An air tank on a pipeline machine needs marking strips that stay readable. The tank is round, and its pressure wall may not be drilled.

Needed is a flat base for each strip:
- strip size 100 × 20 mm, bonded on, lying lengthwise along the tank;
- tank outside radius 305 mm, wall 6 mm, mild steel;
- the base is welded on before the pressure test and painted with the tank;
- hands and hoses rub past it, so it must be low and without sharp corners;
- no load but its own and the strip's weight.

Each tank has four, which makes 120 a year.

A small flat plate is enough: 110 × 24 mm, just larger than the strip. Its corners have a 10 mm radius, which still covers the strip's square corners, so nothing catches a hand or a hose and the weld can run round without a stop.

The plate is 3 mm thick. That keeps it low, and it is still thick enough for a small fillet weld that doesn't put much heat into the 6 mm wall. Laid flat on a radius of 305 mm, its long edges stand only 12²/(2 × 305) = 0.24 mm off the tank. The weld closes that, so the plate needs no bending.

I choose the tank's own mild steel, so that the weld joins equal steels. The pads are laser-cut and tumbled.

CAD program (CadQuery, mm):

```python
"""Tank pad."""

import cadquery as cq

TANK_PAD = (110, 24, 3)

result = (
    cq.Workplane("XY")
    .box(*TANK_PAD, centered=(True, True, False))
    .edges("|Z")
    .fillet(10)
)
```
